- The visible front of a robot's cargo body; 2,000 a year.
- Datum: floor, midway between the wheels; forward is -y, z up.
- Foot: stands in a tray's groove at z = 283, 223 mm to each side and 240 forward.
- Rear shell: meets it at y = 0 with the same outline, which leans in by 7 mm up to z = 846 and rounds over at 56 mm radius to z = 888. Its edge is 1.35 mm thick for the last 3.3 mm, and it has fingers 3.3 mm under the outer face.
- Brackets: tapping screws at (±120, -207) and (±165, -188), z = 773.
- Stays: an upright steel edge on the frame backs each side against pushes, 0.3 mm inside the 3 mm wall, from z = 303 to 723, at y = -88 on the -x side and y = -66 on the +x side.
- Face panel: 134 mm wide, from z = 645 to the top, where its corners flare to 146 mm over the last 10 mm; its back at y = -206. Screws come from behind at x = ±55, z = 680 and 790, seat y = -232; camera leads pass behind it.
- A fan draws air in and speakers sound at z = 341, across 300 mm: at least 10 cm² open.
- Pushes of 50 N; wiped daily.

A large double-curved cover with a good surface calls for moulded ABS, 3 mm thick. It opens to the rear, so the mould pulls along y and the sides get 1.5° of draft.

The face panel sits in a recess whose floor is just behind the panel's back. Four hollow posts rise from it to the screw seats, so the screws are driven from inside and never show. The floor's upper part is open for cameras and leads. The sprue also stands in this recess; its 12 mm drilled hole disappears behind the panel.

At the side seam a tongue, 1.35 mm thick, reaches 3 mm past the edge. It lies between the rear shell's thin edge and its fingers, so neither shell can bulge away and the seam needs no screws. Four 8 mm bosses meet the brackets.

The vent is 128 short slots in five staggered rows, about 13 cm² in all. They run along the mould's pull, so fixed pins form them.

CAD program (CadQuery, mm):

```python
"""Front shell."""

import math
import cadquery as cq

SIDES = (-1, 1)
WALL = 3  # large mouldings
THIN_WALL = 2.5  # small mouldings
DRAFT = 1.5
WALL_ROOT, RIB_ROOT = WALL / 2, 0.8  # radii of the mouldings' inside corners: between walls, and at the foot of ribs and bosses
PLATE = 4  # decks: a full diameter of thread for M4
PILOT, BOSS = 2.8, 8  # for ST3.5 tapping screws
FRONT_PLAN = (223, 240, 700, 115)
SHELL_FOOT, SHOULDER_Z, SHOULDER_R, SHELL_TOP, SHELL_LEAN = 283, 846, 56, 888, 7
LAP, LAP_PLAY = 3, 0.3  # the shells' side seam
VENT_Z, VENT_PITCH, VENT_ROW, VENT_COLUMNS, VENTS = 341, 12, 5.5, 26, [(2.4, 4), (2.6, 4.5), (3.2, 5), (2.6, 4.5), (2.4, 4)]
FLOOR_Z = 275
FLOOR_TOP = FLOOR_Z + PLATE
UPRIGHT_L = 468
ROOF_Z = FLOOR_TOP + UPRIGHT_L
ROOF_TOP = ROOF_Z + PLATE
HANGER_UP = 22
HANGERS = [(s * x, y, ROOF_TOP) for x, y in ((120, -207), (165, -188)) for s in SIDES]
FACE_W = 134
FACE_FOOT = 645
FACE_CORNER = 22
FACE_BACK = -206
FACE_BROW = 13
RECESS_Y = FACE_BACK + 1  # the recess's floor lies so far behind the panel that its rounded corner clears the rim
FACE_FLARE = 10  # the shell's corners round off where the face meets the top
FACE_SCREWS, FACE_SEAT_Y, FACE_WELL = [(s * 55, z) for z in (680, 790) for s in SIDES], -232, 16
EYE_Z = 809
GRILLE_Z = 728
SPRUE_HOLE = (12, 668)
HEIGHT = 900


def half_outline(inset, z, past=0):
    """Side, corner, end, corner and side of the front. The sides lean in by the draft, and start past the middle by past."""
    half, nose, r_end, r_corner = FRONT_PLAN
    out = cq.Vector(math.cos(math.radians(DRAFT)), math.sin(math.radians(DRAFT)), 0)
    along, hub = cq.Vector(-out.y, out.x, 0), cq.Vector(0, nose - r_end, 0)
    across = half * out.x - r_corner - out.dot(hub)
    centre = hub + out * across + along * math.sqrt((r_end - r_corner) ** 2 - across ** 2)
    onward, r = (centre - hub).normalized(), r_corner - inset
    spots = [cq.Vector(half - inset / out.x, 0, 0) - along * (past / out.x), centre + out * r, centre + (out + onward).normalized() * r, centre + onward * r]
    right, left = ([(s * p.x, -p.y) for p in spots] for s in (1, -1))
    return (
        cq.Workplane("XY", origin=(0, 0, z))
        .moveTo(*right[0])
        .lineTo(*right[1])
        .threePointArc(right[2], right[3])
        .threePointArc((0, inset - nose), left[3])
        .threePointArc(left[2], left[1])
        .lineTo(*left[0])
        .close()
        .val()
    )


def peg(at, d, length, draft=1):
    """A round boss or core pin, d across where it starts, that narrows towards the front."""
    return cq.Solid.makeCone(d / 2, d / 2 - length * math.tan(math.radians(draft)), length, cq.Vector(*at), cq.Vector(0, -1, 0))


def inside_corners(body, where=lambda edge: True):
    """The edges at which two faces of a piece meet in a sharp inside corner."""
    part = body.solids().val()
    sides, corners = {}, []
    for face in part.Faces():
        for edge in filter(where, face.Edges()):
            normal = face.normalAt(edge.positionAt(0.5))
            sides.setdefault(edge.hashCode(), (edge, []))[1].append(normal)
    for edge, normals in sides.values():
        first, last = normals[0], normals[-1]
        if len(normals) > 1 and math.degrees(first.getAngle(last)) > 30 and part.isInside(edge.positionAt(0.5) + (first - last) * 0.05):
            corners.append(edge)
    return body.newObject(corners)


def frontal(y):
    """The workplane that faces forward at y, with x across and its own y upward."""
    return cq.Workplane("XZ", origin=(0, y, 0))


def shell_form(wall, past=0, over=False):
    """The front half of the body, filled, and shrunk by wall; over lets it run on beyond foot and top."""
    below = 15 * over
    r, lean = SHOULDER_R - wall, SHELL_LEAN / (SHOULDER_Z - SHELL_FOOT)
    sweep_to = math.radians(70) if over else math.asin((SHELL_TOP - SHOULDER_Z) / r)
    rows = [(SHOULDER_Z + r * math.sin(sweep_to * k / 5), SHELL_LEAN + SHOULDER_R - r * math.cos(sweep_to * k / 5)) for k in range(6)]
    shoulder = cq.Solid.makeLoft([half_outline(inset, z, past) for z, inset in rows])
    foot = (SHELL_FOOT - below, wall - lean * below)
    flank = [(foot[0] + (rows[0][0] - foot[0]) * k / 2, foot[1] + (rows[0][1] - foot[1]) * k / 2) for k in range(3)]
    return cq.Workplane(obj=shoulder.fuse(cq.Solid.makeLoft([half_outline(inset, z, past) for z, inset in flank])))


def face_outline(y, inset, top):
    """The outline of the face panel at y."""
    half, foot, r = FACE_W / 2 - inset, FACE_FOOT + inset, FACE_CORNER - inset
    return (
        frontal(y)
        .moveTo(half, top)
        .lineTo(-half, top)
        .lineTo(-half, foot + r)
        .tangentArcPoint((r, -r))
        .lineTo(half - r, foot)
        .tangentArcPoint((r, r))
        .close()
        .val()
    )


def face_recess(wall):
    """The recess for the face panel, with four hollow posts for its screws, grown by wall."""
    lean = 60 * math.tan(math.radians(1))
    recess = cq.Solid.makeLoft([face_outline(RECESS_Y + wall, -0.3 - wall, HEIGHT + 10), face_outline(RECESS_Y + wall - 60, -0.3 - wall - lean, HEIGHT + 10)], True)
    posts = [peg((x, RECESS_Y + WALL + 1, z), FACE_WELL - 2 * wall, RECESS_Y + WALL + 1 - FACE_SEAT_Y - wall) for x, z in FACE_SCREWS]
    return (
        cq.Workplane(obj=recess)
        .cut(cq.Compound.makeCompound(posts))
        .faces(">Y")
        .edges("not >Z")
        .fillet(WALL_ROOT + wall)
    )


SHELL_BOSSES = [(x, y, z + HANGER_UP) for x, y, z in HANGERS]


def shell_bosses():
    """The bosses, with their pilot holes, by which the shell hangs on its brackets."""
    bosses = cq.Compound.makeCompound([peg(seat, BOSS, 40, -1) for seat in SHELL_BOSSES])
    pilots = cq.Compound.makeCompound([peg(seat, PILOT, 12.5, 0.5) for seat in SHELL_BOSSES])
    return cq.Workplane(obj=bosses).intersect(shell_form(WALL / 2, 10, True)).cut(pilots)


def boss_roots(edge):
    """Picks the edges round the shells' bosses."""
    return edge.Length() < 5 * BOSS and abs(edge.Center().z - ROOF_TOP - HANGER_UP) < BOSS


def vent_pins():
    pins = frontal(-FRONT_PLAN[1] - 2)
    for row, (wide, high) in enumerate(VENTS):
        columns = VENT_COLUMNS - row % 2
        spots = [((k - (columns - 1) / 2) * VENT_PITCH, VENT_Z + (row - 2) * VENT_ROW) for k in range(columns)]
        pins = pins.pushPoints(spots).slot2D(high, wide, 90)
    return pins.extrude(-40)


def face_flares(play, rise, lean):
    """The two corners by which the face widens into the top: grown by play, rise above the top, and by lean more at their front ends."""
    def section(side, y, grow):
        x, top = FACE_W / 2 + grow, SHELL_TOP + grow
        root, foot, bow, tip = (FACE_W - WALL) / 2, (x - 0.6, top - FACE_FLARE), (x + 0.1 * FACE_FLARE, top - FACE_FLARE / 2), (x + 0.6 * FACE_FLARE, top - 1.5)
        foot, bow, tip = ((side * across, z - 2 * grow) for across, z in (foot, bow, tip))
        return (
            frontal(y)
            .moveTo(*foot)
            .threePointArc(bow, tip)
            .lineTo(tip[0], top + rise)
            .lineTo(side * root, top + rise)
            .lineTo(side * root, foot[1])
            .close()
            .val()
        )
    flares = [cq.Solid.makeLoft([section(side, FACE_BACK, play), section(side, FACE_BACK - FACE_BROW - rise, play + lean)], True) for side in SIDES]
    return cq.Workplane(obj=cq.Compound.makeCompound(flares))


def front_blank():
    """The front shell as moulded."""
    seam = cq.Workplane("XY").box(HEIGHT, LAP + 2, HEIGHT, centered=(True, False, False)).translate((0, -1, 0))
    shell = shell_form(0).union(shell_form((WALL + LAP_PLAY) / 2, LAP).intersect(seam))  # the tongue of the side seam
    shell = inside_corners(shell).fillet(LAP_PLAY)
    shell = shell.cut(shell_form(WALL, 10, True).cut(face_recess(WALL)))
    shell = inside_corners(shell, lambda e: e.geomType() == "BSPLINE" and e.Length() > 2 * FACE_WELL).fillet(WALL_ROOT)
    shell = shell.union(face_flares(THIN_WALL, 8, 0.3).translate((0, WALL, 0)).intersect(shell_form(WALL / 2)))  # the recess's wall goes on round the flares
    shell = shell.cut(face_recess(0)).cut(face_flares(0.3, 8, 0.3))
    for wide, foot, r in ((FACE_W - 54, GRILLE_Z - 20, 10), (FACE_W - 34, EYE_Z, 6)):  # the recess's floor is open for cameras and leads
        shell = shell.cut(frontal(RECESS_Y).center(0, foot + HEIGHT / 4).rect(wide, HEIGHT / 2).extrude(-WALL).edges("|Y").fillet(r))
    shell = shell.cut(frontal(FACE_SEAT_Y).pushPoints(FACE_SCREWS).circle(3.9 / 2).extrude(-2 * WALL))
    shell = shell.union(shell_bosses())
    shell = inside_corners(shell, boss_roots).fillet(RIB_ROOT)
    return shell.cut(vent_pins())


sprue_hole = frontal(RECESS_Y).center(0, SPRUE_HOLE[1]).circle(SPRUE_HOLE[0] / 2).extrude(-2 * WALL)  # behind the face

result = front_blank().cut(sprue_hole)
```
